Rear end of a servo motor: it carries the rear bearing and houses the sensors. Millimetres from the rear face; angles anticlockwise, seen from the shaft end.

- Stator: spigot 158 js6 x 5, shoulder at 70; 2.5 pin at radius 77.5, 180°.
- Four 1/4-20 UNC bolts, 179 circle, from -55°, reaching 14 past that shoulder.
- Bearing 52 x 15 at 50 to 65, sliding against a 2.4 spring; 352 N radial.
- Winding: end turns 140 across, 95 inside, back to 51; their leads, all outside radius 50, to 47.5; shaft 24 where it passes the wall.
- Sensor carrier: 99.9 disc seated at 40; three M4, 90 circle, from 110°.
- Cover: 176 disc, seated at 1; six M4, 164 circle, from 41°; O-ring 150 x 2.
- Receptacles at 23.5: -34° (base 41.3, body 33.3, screws 31.75 apart) and 56° (34.9, 27, 26.97); bodies 20 deep, earthed; four 4-40 UNC screws each, reaching 5.5 past the base.
- Grommets for 12 holes, radius 62, at 120° and 245°.
- M4 for earths: radius 62 at 30°, 56 at 20°; for clips: radius 56 at 98°, 277°.
- IP54, 95 °C; 400 a year.

Bearing, stator and sensors must share one axis, so one piece holds all three. At 400 a year a sand casting in A356 avoids a costly die; the seats are then turned from both ends.

The bolt circle sets the outside at 191 mm, which leaves 2.8 mm outside each thread. The holes are tapped 17 mm deep for 14 mm of bolt.

A wall from 38.5 to 45.5 mm parts the winding from the sensor room and carries the bearing hub, 68 mm across and so 8 mm thick round the seat. The seat runs on to 47.6 mm, which leaves the spring its 2.4 mm. The wall is spot-faced to 3 mm at the grommets.

Each receptacle gets a milled flat 90.5 mm from the axis, left bare so that its shell is earthed. A counterbore 1.15 mm deep takes an O-ring round each opening. The cover's groove is 1.5 mm deep and squeezes the 2 mm cord by a quarter.

The model, in build123d:

```python
"""Rear housing."""

import math
from collections import namedtuple
from build123d import *

LEAD_IN = 0.5
REGISTER_D, REGISTER_L = 158, 5  # spigots and registers are a location fit, H7/js6
CLOCK_PIN_D = 2.5
CLOCK_PIN_L = 12
CLOCK_PIN_R = 77.5
CLOCK_PIN_ANGLE = 180
CLOCK_PIN_UP = 3
REAR_D, REAR_L = 191, 70
STATOR_SEAT_DEPTH = REGISTER_L + 0.5
SENSOR_ROOM_D, WINDING_ROOM_D, WALL_FROM, WALL_TO = 146, 147, 38.5, 45.5
REAR_HUB_D, REAR_HUB_TO, REAR_PAD_D, REAR_PAD_TO, REAR_SHAFT_HOLE = 68, 65, 100, 48, 36
CARRIER_SEAT_DEPTH = 1.5
GROMMET_R, POWER_GROMMET_ANGLE, SIGNAL_GROMMET_ANGLE, GROMMET_SPOT_D = 62, 245, 120, 18
EARTH_STUDS = [(62, 30), (56, 20)]  # radius and angle of a screw for each earth lead
LOOM_R, POWER_CLIP_ANGLE, SIGNAL_CLIP_ANGLE = 67, 277, 98  # where the two looms are clipped to the bearing wall
ROOM_DRAFT, CAST_FILLET = 2, 3
COVER_RECESS_D = 177
COVER_RECESS = 1
COVER_SCREW_R = 82
COVER_SCREWS = 6
COVER_TAP = 10
COVER_SCREW_ANGLE = 41
O_RING_D = 150
O_RING_GROOVE_W = 2.7
O_RING_GROOVE_DEPTH = 1.5
Plug = namedtuple("Plug", "angle side holes thread bore back pin barrel o_ring")
POWER_PLUG = Plug(-34, 41.3, 31.75, 34.9, 30.6, 33.3, 2.4, 3.8, 34)  # insert 22-23, thread 1 3/8-18 UNEF
FEEDBACK_PLUG = Plug(56, 34.9, 26.97, 28.6, 24.3, 27, 1.6, 2.6, 28)  # insert 18-1, thread 1 1/8-18 UNEF
PLUGS, PLUG_HEIGHT = (POWER_PLUG, FEEDBACK_PLUG), 23.5
FLAT_AT, FLAT_TO, FLAT_W, FLAT_CORNER = 90.5, 45, 62, 7
PLUG_HOLE_PLAY = 0.5
PLUG_HOLE_TO = 69
PLUG_TAP = 8
PLUG_SEAL_W = 2.1
PLUG_SEAL_DEPTH = 1.15
PAN_THREAD_D = 2.845
P_CLIP_SCREW_AT = 11
TIE_CIRCLE, TIE_ANGLE = 179, -55
TIE_D = 6.35
TIE_TAP = 17
REAR_BEARING = (25, 52, 15)
WAVE_HIGH = 2.4
GROMMET_HOLE = 12
GROMMET_GRIP = 3
CARRIER_FLANGE_D = 100
CLAMP_R = 45
CLAMP_ANGLE = 60
SENSOR_ANGLE = 170  # where the sensor leads leave the carrier
BASE = (Align.CENTER, Align.CENTER, Align.MIN)


def polar(r, angle):
    return r * math.cos(math.radians(angle)), r * math.sin(math.radians(angle))


def tan(angle):
    return math.tan(math.radians(angle))


def radial(angle, r=0, z=0):
    """A plane that looks outward at that angle, with its x level and its y up."""
    return Plane((*polar(r, angle), z), x_dir=(*polar(1, angle + 90), 0), z_dir=(*polar(1, angle), 0))


TIE_SPOTS = [polar(TIE_CIRCLE / 2, TIE_ANGLE + 90 * k) for k in range(4)]
COVER_SPOTS = [polar(COVER_SCREW_R, COVER_SCREW_ANGLE + 360 / COVER_SCREWS * k) for k in range(COVER_SCREWS)]
CLAMP_SPOTS = [polar(CLAMP_R, SENSOR_ANGLE + CLAMP_ANGLE + 120 * k) for k in range(3)]
P_CLIP_SPOTS = [polar(LOOM_R - P_CLIP_SCREW_AT, a) for a in (POWER_CLIP_ANGLE, SIGNAL_CLIP_ANGLE)]
GROMMET_SPOTS = [polar(GROMMET_R, a) for a in (POWER_GROMMET_ANGLE, SIGNAL_GROMMET_ANGLE)]
EARTH_SPOTS, CLOCK_SPOT = [polar(r, a) for r, a in EARTH_STUDS], polar(CLOCK_PIN_R, CLOCK_PIN_ANGLE)


def base_spots(plug):
    return [(x * plug.holes / 2, y * plug.holes / 2) for x, y in ((1, 1), (-1, 1), (-1, -1), (1, -1))]


def half_section(points):
    """The face to revolve, from (radius, height) corners; a third number rounds that corner."""
    with BuildSketch(Plane.XZ) as section:
        Polygon(*[p[:2] for p in points], align=None)
        for r, z, radius in (p for p in points if len(p) == 3):
            fillet(section.vertices().sort_by_distance((r, z, 0))[0], radius)
    return section.sketch


def ring(outside, inside, height):
    with BuildPart() as part:
        with BuildSketch():
            Circle(outside / 2)
            Circle(inside / 2, mode=Mode.SUBTRACT)
        extrude(amount=height)
    return part.part


def rear_winding_room():
    """The cast hollow round the rear hub, from the outer wall inward."""
    room, hub, pad = WINDING_ROOM_D / 2, REAR_HUB_D / 2, REAR_PAD_D / 2
    return [
        (room + (REAR_L - STATOR_SEAT_DEPTH - WALL_TO) * tan(ROOM_DRAFT), REAR_L - STATOR_SEAT_DEPTH), (room, WALL_TO, CAST_FILLET),
        (pad + 3, WALL_TO, CAST_FILLET), (pad - 1, REAR_PAD_TO, CAST_FILLET),
        (hub + (REAR_HUB_TO - REAR_PAD_TO) * tan(ROOM_DRAFT), REAR_PAD_TO, CAST_FILLET), (hub, REAR_HUB_TO),
    ]


r, c = REAR_D / 2, LEAD_IN
stator, seat, carrier = REGISTER_D / 2, REAR_BEARING[1] / 2, CARRIER_FLANGE_D / 2
floor, carrier_seat = REAR_HUB_TO - REAR_BEARING[2] - WAVE_HIGH, WALL_FROM + CARRIER_SEAT_DEPTH
outside = [(COVER_RECESS_D / 2, 0), (r - c, 0), (r, c), (r, REAR_L - c), (r - c, REAR_L), (stator + c, REAR_L), (stator, REAR_L - c), (stator, REAR_L - STATOR_SEAT_DEPTH)]
bearing_seat = [(seat + 2 * c, REAR_HUB_TO), (seat, REAR_HUB_TO - 2 * c), (seat, floor), (REAR_SHAFT_HOLE / 2, floor)]
sensor_room = [
    (REAR_SHAFT_HOLE / 2, carrier_seat), (carrier, carrier_seat), (carrier, WALL_FROM + c), (carrier + c, WALL_FROM),
    (SENSOR_ROOM_D / 2, WALL_FROM, CAST_FILLET), (SENSOR_ROOM_D / 2, COVER_RECESS), (COVER_RECESS_D / 2, COVER_RECESS),
]
with BuildPart() as housing:
    revolve(half_section(outside + rear_winding_room() + bearing_seat + sensor_room), Axis.Z)
    # A flat for each receptacle, open to the rear and left bare, so that the shell is earthed on it
    for plug in PLUGS:
        with BuildSketch(radial(plug.angle, FLAT_AT)):
            RectangleRounded(FLAT_W, 2 * FLAT_TO, FLAT_CORNER)
        extrude(amount=r - FLAT_AT + 1, mode=Mode.SUBTRACT)
        with Locations(radial(plug.angle, FLAT_AT, PLUG_HEIGHT)):
            CounterBoreHole((plug.back + PLUG_HOLE_PLAY) / 2, plug.o_ring / 2 + PLUG_SEAL_W, PLUG_SEAL_DEPTH, FLAT_AT - PLUG_HOLE_TO)
            with Locations(*base_spots(plug)):
                Hole(PAN_THREAD_D / 2, PLUG_TAP)
    with Locations(*[(x, y, REAR_L) for x, y in TIE_SPOTS]):
        Hole(TIE_D / 2, TIE_TAP)
    with Locations((*CLOCK_SPOT, REAR_L - STATOR_SEAT_DEPTH)):
        Hole(CLOCK_PIN_D / 2, CLOCK_PIN_L - CLOCK_PIN_UP)
    with Locations(*[(x, y, REAR_PAD_TO) for x, y in GROMMET_SPOTS]):
        CounterBoreHole(GROMMET_HOLE / 2, GROMMET_SPOT_D / 2, REAR_PAD_TO - WALL_FROM - GROMMET_GRIP, REAR_PAD_TO - WALL_FROM)
    with Locations(*[(x, y, WALL_FROM) for x, y in CLAMP_SPOTS + P_CLIP_SPOTS + EARTH_SPOTS]):
        Cylinder(4 / 2, REAR_PAD_TO - WALL_FROM, align=BASE, mode=Mode.SUBTRACT)
    with Locations(*[(x, y, COVER_RECESS) for x, y in COVER_SPOTS]):
        Cylinder(4 / 2, COVER_TAP, align=BASE, mode=Mode.SUBTRACT)
    with Locations((0, 0, COVER_RECESS)):
        add(ring(O_RING_D + 2 * O_RING_GROOVE_W, O_RING_D, O_RING_GROOVE_DEPTH), mode=Mode.SUBTRACT)

result = housing.part
```
